Grease must stay in a pulley bearing, and dust and oil mist out, at both ends; that takes two of these per unit, or 600,000 a year. The pulley turns at up to 5,400 rpm round a fixed steel ring 43 mm in diameter, with a 0.3 mm chamfer at its end. The datum is a shoulder in the pulley, 51.5 mm in bore. From it a groove of 54.1 mm diameter runs 1.3 mm outward, then comes a 53.5 mm land with a cone to lead the seal in. The fixed ring ends 1.1 mm outward of the shoulder. A flat steel stiffening ring, 52.5 by 47 mm and 0.5 mm thick, lies on the shoulder and is to be joined to the seal. Temperatures run from -40 to 120 C.

The lip rubs at π × 0.043 × 90 = 12 m/s, in oil and at 120 C, so the rubber is FKM, compression moulded over the steel ring. The mould centres that ring by its bore, which the rubber leaves bare at its inner edge.

The bead is 54.4 mm across. It folds past the 53.5 mm land and fills out in the groove with 0.15 mm of squeeze a side, while the steel ring keeps the seal flat on the shoulder.

Inward of the steel, the rubber thins to a waist of 0.6 mm, so the lip can follow the fixed ring with little force. The lip slants 0.4 mm inward past the shoulder, clear of the ring's end chamfer. It is 0.3 mm thick at its tip and 42.7 mm across, which gives 0.15 mm of squeeze a side. Its wear at full speed needs a test, and so does its sealing at -40 C, where common FKM is stiff.

CAD program (OpenSCAD, mm):

```openscad
// Seal. The bead folds past the pulley's land and snaps into its groove; the slanted lip runs on the inner ring.

$fn = 180;
eps = 0.01;

EDGE = 0.3;
RING_D = 43;
SEAL_T = 1.3;
SEAL_FACE_D = 46;
GROOVE_D = 54.1;
SEAL_SQUEEZE = 0.15;
WAIST_Z = [0.2, 0.8];
LIP_Z = -0.4;
LIP_T = 0.3;
// it seats on the pulley's shoulder
INSERT_D = 52.5;
INSERT_BORE = 47;
INSERT_T = 0.5;

rim = GROOVE_D / 2 + SEAL_SQUEEZE;
face = SEAL_FACE_D / 2;
lip = RING_D / 2 - SEAL_SQUEEZE;
waist = WAIST_Z[1];

// From the tip of the lip to the insert's bore, on which the mould centres it.
seal_underside = [
    [lip, LIP_Z],
    [RING_D / 2 + EDGE, LIP_Z],
    [face - 0.5, WAIST_Z[0]],
    [INSERT_BORE / 2, WAIST_Z[0]],
    [INSERT_BORE / 2, 0]
];

bead = [
    [INSERT_D / 2 + EDGE, 0],
    [rim, SEAL_T - 0.5],
    [rim, SEAL_T - EDGE],
    [rim - EDGE, SEAL_T]
];

ridge = [
    [face, SEAL_T],
    [face - EDGE, waist],
    [face - 0.7, waist],
    [face - 0.9, waist + 0.2],
    [face - 1.2, waist + 0.2],
    [face - 1.2, waist - 0.3]
];

module seal_insert_profile() {
    translate([INSERT_BORE / 2, -eps])
        square([(INSERT_D - INSERT_BORE) / 2, INSERT_T + eps]);
}

module seal() {
    rotate_extrude()
        difference() {
            polygon(concat(bead, ridge, [[lip, LIP_Z + LIP_T]], seal_underside));
            seal_insert_profile();
        }
}

seal();
```
